- A sealed lamp housing that hangs under a crawler's camera head and lights the pipe ahead.
- Datum: the lamp's front plane and its centre, 28 mm from the head's flat face. "Out" points away from the head.
- Three LEDs on one board, 4 W together: one 6 mm out on the centreline, two 20.5 mm to the sides and 6.5 mm in. A bezel with their 21 mm lenses closes the front.
- Head's face: M4 threads 16 mm to each side, 25 mm behind the front; an 8 mm round connector on the centreline, 22 mm behind, with an O-ring round it.
- A purge port for an M5 sealing screw must be reachable from outside.
- Folded, the lamp sits in a bay 80 mm wide whose floor is 60 mm from the head's face.
- 1 bar of water, knocks. 150 a year.

Heat and pressure both call for solid metal, so the body is milled from 6061-T6 and anodised black. It is 42 mm long and 68 mm across, and leaves 6 mm at each side of the bay and 10 mm below.

The front has a 6 mm deep room that follows the three LEDs. The board is bonded to its floor, so 4 W goes straight into the body. A groove 0.9 mm deep round the room squeezes 1.2 mm cord by 25%. One M3 thread holds the bezel.

A 9 mm bore runs back from the room. The 8 mm wire way from the head and the purge port both meet it. But the board covers the bore's mouth, so a flush stops behind it and leaves damp air at the lenses. Before the lamp is made, the board must get a 2 mm hole over the bore, 3 mm to one side of the centre. Then dry gas, let in after the air is drawn out, reaches the whole inside.

Two long M4 screws pass through the body from its outer side into the head. Their holes stay clear of the dry room and need no seal. The back is cut to a 45 degree taper, and a ball-nosed flute runs along each side.

CAD program (CadQuery, mm):

```python
"""Lower lamp body, drawn upside down: y points out, away from the head, and z forward."""

import math
import cadquery as cq

PITCH = {1.6: 0.35, 2: 0.4, 2.5: 0.45, 3: 0.5, 4: 0.7, 5: 0.8, 6: 1, 8: 1.25}  # ISO 261 coarse
CLEAR = {1.6: 1.8, 2: 2.4, 2.5: 2.9, 3: 3.4, 4: 4.5, 5: 5.5, 6: 6.6, 8: 9}  # ISO 273 medium
LAMP_R = 22
LAMP_WING_R = 13.5
LAMP_L = 42
LAMP_RISE = 28
LAMP_TAPER = 13.5
LAMP_LEDS = [(-20.5, -6.5), (0, 6), (20.5, -6.5)]
LAMP_SCREW_X, LAMP_SCREW_Z, LAMP_SCREW_Y, LAMP_WIRE_Z, LAMP_PLUG_Z, LAMP_ROOM = 16, -25, 12, -22, -29.5, 6
LAMP_ROOM_R = 9.5
LAMP_WIRE_D = 8
LAMP_GROOVE_W = 1.7
LAMP_GROOVE_H = 0.9
LAMP_FOOT, LAMP_FLUTE_D, LAMP_FLUTE = 20, 4.763, (23.2, 11.2, -6, -29)  # across, out, from, to
BEZEL_SCREW_Y = -12.5
FOOT_FILLET = 5


def bored(plane, origin, d, depth):
    """A round tool that runs from origin along the normal of plane."""
    return cq.Workplane(plane, origin=origin).circle(d / 2).extrude(depth)


def lamp_face():
    """The round lamp with its two wings, on a foot with rounded inside corners."""
    x, y = LAMP_LEDS[2]
    r = LAMP_WING_R
    # the line that touches both the wing and the lamp
    out = math.atan2(-y, -x) - math.acos((r - LAMP_R) / math.hypot(x, y))
    c, s = math.cos(out), math.sin(out)
    # the fillet between the foot and the wing
    dx = LAMP_FOOT + FOOT_FILLET - x
    dy = -math.sqrt((r + FOOT_FILLET) ** 2 - dx**2)
    part = r / (r + FOOT_FILLET)
    touch_x, touch_y = x + dx * part, y + dy * part
    return (
        cq.Workplane("XY")
        .moveTo(-LAMP_FOOT, -LAMP_RISE)
        .lineTo(LAMP_FOOT, -LAMP_RISE)
        .lineTo(LAMP_FOOT, y + dy)
        .tangentArcPoint((touch_x, touch_y), relative=False)
        .threePointArc((x + r, y), (x + r * c, y + r * s))
        .lineTo(LAMP_R * c, LAMP_R * s)
        .threePointArc((0, LAMP_R), (-LAMP_R * c, LAMP_R * s))
        .lineTo(-x - r * c, y + r * s)
        .threePointArc((-x - r, y), (-touch_x, touch_y))
        .tangentArcPoint((-LAMP_FOOT, y + dy), relative=False)
        .close()
    )


def lamp_room(depth, grow=0):
    """The bent slot round the LEDs."""
    (_, top), (x, y) = LAMP_LEDS[1:]
    radius, inner = LAMP_ROOM_R + grow, 6 - grow
    slope = math.atan2(top - y, x)
    c, s = math.cos(slope), math.sin(slope)
    u, v = radius * s, radius * c
    inner_y = top - (radius + inner) / c
    return (
        cq.Workplane("XY")
        .moveTo(-u, top + v)
        .threePointArc((0, top + radius), (u, top + v))
        .lineTo(x + u, y + v)
        .threePointArc((x + v, y - u), (x - u, y - v))
        .lineTo(inner * s, inner_y + inner * c)
        .threePointArc((0, inner_y + inner), (-inner * s, inner_y + inner * c))
        .lineTo(-x + u, y - v)
        .threePointArc((-x - v, y - u), (-x - u, y + v))
        .close()
        .extrude(-depth)
    )


def make_flute(d, start, end):
    """What a ball mill sweeps along z."""
    r = d / 2
    k = r * math.sqrt(0.5)
    return (
        cq.Workplane("XZ")
        .moveTo(0, start + r)
        .threePointArc((k, start + k), (r, start))
        .lineTo(r, end)
        .threePointArc((k, end - k), (0, end - r))
        .close()
        .revolve(360, (0, 0, 0), (0, 1, 0))
    )


body = lamp_face().extrude(-LAMP_L)
taper = (
    cq.Workplane("XZ")
    .polyline([(LAMP_R, -LAMP_L), (LAMP_R + LAMP_TAPER, LAMP_TAPER - LAMP_L), (LAMP_R + LAMP_TAPER, -LAMP_L)])
    .close()
    .revolve(360, (0, 0, 0), (0, 1, 0))
)
body = body.cut(taper)

# room for the LEDs, its seal and the wire way
body = body.cut(lamp_room(LAMP_ROOM))
seal = lamp_room(LAMP_GROOVE_H, 1.9 + LAMP_GROOVE_W / 2).cut(lamp_room(LAMP_GROOVE_H, 1.9 - LAMP_GROOVE_W / 2))
body = body.cut(seal)
body = body.cut(bored("XY", (0, 0, 0), 9, -(LAMP_L - 7)))

# blind thread; the core hole runs two pitches further
body = body.cut(bored("XY", (0, BEZEL_SCREW_Y, 0), 3, -8))
body = body.cut(bored("XY", (0, BEZEL_SCREW_Y, 0), 3 - PITCH[3], -(8 + 2 * PITCH[3])))

# clearance holes, and room for the heads above them
for x in (LAMP_SCREW_X, -LAMP_SCREW_X):
    place = (x, LAMP_SCREW_Y, LAMP_SCREW_Z)
    body = body.cut(bored("XZ", place, CLEAR[4], LAMP_RISE + LAMP_SCREW_Y))
    body = body.cut(bored("XZ", place, 8, -30))

body = body.cut(bored("XZ", (0, -LAMP_RISE, LAMP_WIRE_Z), LAMP_WIRE_D, -(LAMP_RISE - 1.5)))
for d, depth in ((12, 2.2), (5, 9), (4.2, LAMP_R - 2)):
    body = body.cut(bored("XZ", (0, LAMP_R, LAMP_PLUG_Z), d, depth))

across, up, start, end = LAMP_FLUTE
for x in (across, -across):
    body = body.cut(make_flute(LAMP_FLUTE_D, start, end).translate((x, up, 0)))

result = body
```
